Joins the buyer's motor to a ball screw actuator and holds the screw's thrust bearings. Datum: screw axis at the rail's end face; "back" means towards the motor.

- Rail: M3 screws at x ±21.25, z -9.5 and +1.5; rail underside at z -16. Its channel is open at the end, 35 wide, with the floor at z -10.
- Bearing pair: 16 mm outside, from 3 to 13 back, possibly 0.5 narrow. A retainer of 23.6 mm, on four M2 screws on a 19.8 circle, presses on it.
- Drive end: stops 31 back. Coupling 20 across, 25 long, clamped from above.
- Motor: 24 mm pilot, M3 on a 33 circle at 45°, shaft reaching 25 past its mounting face.
- Bumper: 11 mm spigot, 2.5 long, with an 11.8 barb that starts 1.2 behind the shoulder. A grease nipple on the carriage stands 6.5 ahead of the face that meets the 6 mm bumper, its head's inner edge 8.7 off the axis.
- Buyer's cover: M2.5 at x ±12, 4.5 back.
- Thrust 1,760 N both ways. Envelope 55 wide, 45 high. 5,000 yearly.

The drive end's 31 mm, a 4 mm gap and the motor shaft's 25 put the motor face 60 mm back. Such a hollow shape wastes most of a solid block, so it is cast. Its 11.5 mm motor plate is thick for pressure die casting, and a gravity die suits it. Faces and bores are machined after painting.

The top is open for the coupling's clamp screws, above a trough of 12.2 mm radius. The sides are open lower down, so the rail screws can go in, and 3.5 mm holes in the motor plate let a key reach them.

Bearings and retainer enter through the pilot. The seat stops 0.8 short of the pair, so the retainer always presses on the bearings, even a narrow pair. With a 6 mm bumper on a flat face, the nipple would strike. A 6.4 mm boss carries the bumper forward, and its nose is cut down to 15.4 so that the nipple passes.

The part in CadQuery (millimetres):

```python
"""Motor housing.

The origin lies at the rail's end face, on the level of the rail's underside (the base), 16 below the screw axis; the motor is towards -y.
"""

import math
import cadquery as cq

AXIS_Z = 16                                    # screw axis above the base
DRAFT = 1                                      # gravity die castings
CAST_STOCK = 1                                 # on the machined faces of the castings
LEAD_IN = 0.3
M2, M25, M3 = 2, 2.5, 3
M2_CLEAR = 2.2
M3_CLEAR = 3.4
TAP_DRILL = {M25: 2.05, M3: 2.5}
DRILL_POINT = 140
BOLT_X, BOLT_Z = 21.25, (6.5, 17.5)            # housing screws
HOUSING_W, HOUSING_L, HOUSING_BOTTOM, HOUSING_TOP, HOUSING_R = 48, 60, 0.5, 38.5, 1.2
FLANGE_T, FLANGE_TOP, STEP_Y = 10, 35.5, -11
MOTOR_PLATE_T, BEAM_Z, WINDOW_W = 11.5, 29, 31
TROUGH_R, TROUGH_INSIDE_R = 14.8, 12.2         # under the coupling
BEARING_WALL_Y, SPOT_D = -14, 23.8
SEAT_X, SEAT_TOP, SEAT_R = 18.2, 21.5, 3       # flats under the housing screws' heads
PILOT_D, MOTOR_PCD = 24, 33                    # motor face: pilot 24 H8, 4 x M3 on PCD 33
KEY_HOLE_D = 3.5                               # a key reaches the housing's screws through these
COVER_X, COVER_Y, COVER_CSK = 12, -4.5, 3.6    # for the buyer's cover
MOTOR_THREAD, MOTOR_DRILL, COVER_THREAD, COVER_DRILL = 6, 7.5, 5, 6.2   # depths
BOSS_D, BOSS_L = 17.4, 6.4
BOSS_NOSE_D, BOSS_NOSE_L = 15.4, 3             # the nipple passes it when the bumper gives
FIXED_D = 16
FIXED_W = 5
FIXED_Y = -3
SUPPORT_D = 11
RETAINER_PCD = 19.8
RETAINER_GAP, RETAINER_THREAD = 0.8, 6                   # the pair may be 0.5 narrow and its seat 0.1 deep
BARB_Y = 1.2
BARB_GROOVE_D, BARB_GROOVE_W = 12, 1.5
FIXED_END = FIXED_Y - 2 * FIXED_W
SPOT_Y = FIXED_END + RETAINER_GAP
SIDES = (-1, 1)
BOLTS = [(s * BOLT_X, z) for s in SIDES for z in BOLT_Z]
COVER_HOLES = [(s * COVER_X, COVER_Y) for s in SIDES]


def four_on_circle(pcd, z=AXIS_Z):
    half = pcd / 2 * math.cos(math.radians(45))
    return [(s * half, z + e * half) for e in SIDES for s in SIDES]


def lean(height, angle=DRAFT):
    return height * math.tan(math.radians(angle))


def across(y):
    """The plane square to the rail at y: its sketch reads (x, z), and it looks toward the motor."""
    return cq.Workplane("XZ", origin=(0, y, 0))


def from_side(profile):
    """A solid wider than the housing, from (y, z) corners."""
    return cq.Workplane("YZ", origin=(-HOUSING_W, 0, 0)).polyline(profile).close().extrude(2 * HOUSING_W)


def both_sides(half):
    return half + [(-x, z) for x, z in reversed(half)]


def tapped_hole(size, thread_depth, depth, mouth):
    """What a drill, a tap and a countersink take out, down from z = 0."""
    drill = TAP_DRILL[size]
    profile = [
        (0, 0),
        (mouth / 2, 0),
        (size / 2, (size - mouth) / 2),
        (size / 2, -thread_depth),
        (drill / 2, -thread_depth),
        (drill / 2, -depth),
        (0, -depth - lean(drill / 2, 90 - DRILL_POINT / 2)),
    ]
    return cq.Workplane("XZ").polyline(profile).close().revolve(360, (0, 0, 0), (0, 1, 0)).val()


def housing_section(top):
    """The motor housing's outline, drafted both ways from the parting line."""
    half = HOUSING_W / 2
    corners = both_sides([
        (half - lean(BEAM_Z - HOUSING_BOTTOM), HOUSING_BOTTOM),
        (half, BEAM_Z),
        (half - lean(top - BEAM_Z), top),
    ])
    return cq.Sketch().polygon([*corners, corners[0]]).vertices(">Y").fillet(HOUSING_R)


def housing_window():
    """The room for the coupling: open at the top, a half round trough below."""
    near, far, high = MOTOR_PLATE_T - HOUSING_L, BEARING_WALL_Y, HOUSING_TOP + 1
    between_walls = from_side([
        (near + lean(high), 0),
        (far - lean(high), 0),
        (far, FLANGE_TOP),
        (0, FLANGE_TOP),
        (0, high),
        (near, high),
    ])
    trough = (
        across(0)
        .center(0, AXIS_Z)
        .circle(TROUGH_INSIDE_R)
        .extrude(HOUSING_L)
        .intersect(between_walls)
        .edges("not |Y")
        .fillet(HOUSING_R / 2)
    )
    upper = (
        across(0)
        .polyline(both_sides([
            (TROUGH_R, AXIS_Z),
            (WINDOW_W / 2, BEAM_Z),
            (WINDOW_W / 2 + lean(high - BEAM_Z, 2 * DRAFT), high),
        ]))
        .close()
        .extrude(HOUSING_L)
    )
    return trough.union(upper).intersect(between_walls)


# The beams step down to the flange
high = HOUSING_TOP + 1
step = from_side([
    (STEP_Y + lean(FLANGE_TOP, 3 * DRAFT), 0),
    (1, 0),
    (1, high),
    (STEP_Y + lean(FLANGE_TOP - high, 3 * DRAFT), high),
])
housing = (
    across(0)
    .placeSketch(housing_section(HOUSING_TOP))
    .extrude(HOUSING_L)
    .cut(step)
    .union(across(0).placeSketch(housing_section(FLANGE_TOP)).extrude(HOUSING_L))
)

# The sides are open under the beams
low = HOUSING_BOTTOM - CAST_STOCK
near, far = MOTOR_PLATE_T - HOUSING_L, -FLANGE_T - lean(BEAM_Z) - CAST_STOCK / 2
trough_outside = (
    across(0)
    .moveTo(TROUGH_R, AXIS_Z)
    .lineTo(WINDOW_W / 2, BEAM_Z)
    .lineTo(WINDOW_W / 2, HOUSING_TOP)
    .lineTo(-WINDOW_W / 2, HOUSING_TOP)
    .lineTo(-WINDOW_W / 2, BEAM_Z)
    .lineTo(-TROUGH_R, AXIS_Z)
    .threePointArc((0, AXIS_Z - TROUGH_R), (TROUGH_R, AXIS_Z))
    .close()
    .extrude(HOUSING_L)
)
opening = (
    from_side([
        (near - lean(BEAM_Z - low), low),
        (far + lean(BEAM_Z - low), low),
        (far, BEAM_Z),
        (near, BEAM_Z),
    ])
    .edges("|X and >Z")
    .fillet(HOUSING_R)
    .cut(trough_outside)
)
housing = housing.cut(opening).cut(housing_window())

# The flats under the screw heads
housing = housing.cut(
    cq.Workplane("XY")
    .pushPoints([(s * (SEAT_X + HOUSING_W / 4), -FLANGE_T - SEAT_R) for s in SIDES])
    .slot2D(HOUSING_W / 2 + 2 * SEAT_R, 2 * SEAT_R)
    .extrude(SEAT_TOP)
)

# Rail face, with the boss for the bumper
boss = (
    across(0)
    .center(0, AXIS_Z)
    .circle(BOSS_D / 2)
    .extrude(BOSS_NOSE_L - BOSS_L)
    .union(across(BOSS_L).center(0, AXIS_Z).circle(BOSS_NOSE_D / 2).extrude(BOSS_L))
)
retainer_holes = four_on_circle(RETAINER_PCD)
housing = (
    housing.union(boss)
    .cut(across(BOSS_L - BARB_Y).center(0, AXIS_Z).circle(BARB_GROOVE_D / 2).extrude(BARB_GROOVE_W))
    .cut(across(0).pushPoints(BOLTS).circle(M3_CLEAR / 2).extrude(FLANGE_T + 1))
    .cut(across(0).pushPoints(retainer_holes).circle(M2_CLEAR / 2).extrude(-SPOT_Y - RETAINER_THREAD))
    .cut(across(0).pushPoints(retainer_holes).circle(M2 / 2).extrude(-SPOT_Y + 1))
)

# Motor face, pilot and bearing seat
c, pilot, seat, spigot = LEAD_IN, PILOT_D / 2, FIXED_D / 2, SUPPORT_D / 2
pilot_end = MOTOR_PLATE_T - HOUSING_L + 1
bore = (
    cq.Workplane("XY", origin=(0, 0, AXIS_Z))
    .polyline([
        (0, -HOUSING_L), (pilot + c, -HOUSING_L), (pilot, c - HOUSING_L), (pilot, pilot_end), (SPOT_D / 2, pilot_end),
        (SPOT_D / 2, SPOT_Y), (seat + c, SPOT_Y), (seat, SPOT_Y + c), (seat, FIXED_Y), (spigot, FIXED_Y),
        (spigot, BOSS_L - c), (spigot + c, BOSS_L), (0, BOSS_L),
    ])
    .close()
    .revolve(360, (0, 0, 0), (0, 1, 0))
)
motor_hole = tapped_hole(M3, MOTOR_THREAD, MOTOR_DRILL, M3 + 2 * LEAD_IN)
cover_hole = tapped_hole(M25, COVER_THREAD, COVER_DRILL, COVER_CSK)
housing = (
    housing.cut(bore)
    .copyWorkplane(across(-HOUSING_L))
    .pushPoints(four_on_circle(MOTOR_PCD))
    .cutEach(lambda loc: motor_hole.moved(loc), True)
    .copyWorkplane(across(-HOUSING_L))
    .pushPoints(BOLTS)
    .hole(KEY_HOLE_D, MOTOR_PLATE_T + 1)
    .copyWorkplane(cq.Workplane("XY", origin=(0, 0, FLANGE_TOP)))
    .pushPoints(COVER_HOLES)
    .cutEach(lambda loc: cover_hole.moved(loc), True)
)

result = housing
```
